We need a housing for a small magnetic sensor board on a robotic mower. Two of them tell when the mower is lifted, and one tells when it hits something.

The board is 18 x 14 mm with 3 mm corners, 1.6 mm thick. Its parts stand up to 1.8 mm high, and a 4 mm cable is soldered in from above. Solder points stick out below by less than 1 mm. The whole board will be drowned in liquid resin, which has to cover the parts by at least 2 mm.

It sits on two bosses 30 mm apart, 6 mm wide at the top, with pilot holes for 2.9 mm screws whose heads are 5.5 mm across. For the lift sensors the magnet is below the housing, so keep the board low.

It lives outdoors under the shell, among wet clippings, and carries no load. We use 90,000 a year.

The housing is mainly a cup for resin, so it is open at the top and closed everywhere else. At 90,000 a year it is injection moulded, in ABS.

The board drops in with 0.2 mm around it and rests on a narrow ledge, 2.5 mm above the foot. Under it a recess 1 mm deep clears the solder points and leaves a 1.5 mm floor, which keeps the magnet close. The walls are about 1.5 mm thick and 9 mm high. Resin filled to 0.5 mm below the rim stands 4.4 mm over the board, or 2.6 mm over the tallest part.

The ledge runs all round, so the board shuts the recess. Resin poured only from above would leave about 0.2 ml of air under the board (16.8 x 12.8 x 1 mm), and the solder points bare. So 0.3 ml of resin must go into the recess first; the board is then lowered into it one end first, to let the air out, and pressed onto the ledge before the rest is poured.

Two ears, 2 mm thick, carry 3.4 mm holes at the 30 mm pitch. The body ends 10.9 mm from the middle and a screw's head begins at 12.2 mm, so the head clears the wall. Toward the open side the outside narrows and the room widens, so the case leaves a plain two-part mould.

The model, in CadQuery:

```python
"""Hall case."""

import math
import cadquery as cq

CLEAR = {4.2: 4.8, 3.5: 4.0, 2.9: 3.4}
HALL_PITCH = 30
HALL_SIZE = (18, 14)
HALL_WALL, HALL_LEDGE, HALL_HEIGHT = 1.5, 2.5, 9  # the case in which each Hall board is potted
BOTH = (-1, 1)


def tan(degrees):
    return math.tan(math.radians(degrees))


def pad(length, width, radius, low, high, draft=1.0):
    """A rounded oblong drawn up from low to high, narrowing by the draft."""
    outline = cq.Sketch().rect(length, width).vertices().fillet(radius)
    return cq.Workplane("XY", origin=(0, 0, low)).placeSketch(outline).extrude(high - low, taper=draft)


BOARD_CORNER = 3
HALL_HOLES = [(s * HALL_PITCH / 2, 0) for s in BOTH]


def board_pad(inset, low, high, draft=1.0):
    """The board's outline, set in by inset at its low end."""
    length, width = HALL_SIZE
    return pad(length - 2 * inset, width - 2 * inset, BOARD_CORNER - inset, low, high, draft)


def hall_room(low, high):
    """What the board and the resin fill, between two heights."""
    return board_pad(-0.2 - (low - HALL_LEDGE) * tan(1), low, high, -1)


well_inset = 0.6 + (HALL_LEDGE + 1 - HALL_WALL) * tan(1)

case = (
    board_pad(-0.4 - HALL_WALL, 0, HALL_HEIGHT)
    .union(pad(HALL_PITCH + 8, 8, 3.9, 0, 2))
    .cut(hall_room(HALL_LEDGE, HALL_HEIGHT + 1))
    .cut(board_pad(well_inset, HALL_WALL, HALL_LEDGE + 1, -1))
    .cut(
        cq.Workplane("XY", origin=(0, 0, -1))
        .pushPoints(HALL_HOLES)
        .circle(CLEAR[2.9] / 2)
        .extrude(4)
    )
)

result = case
```
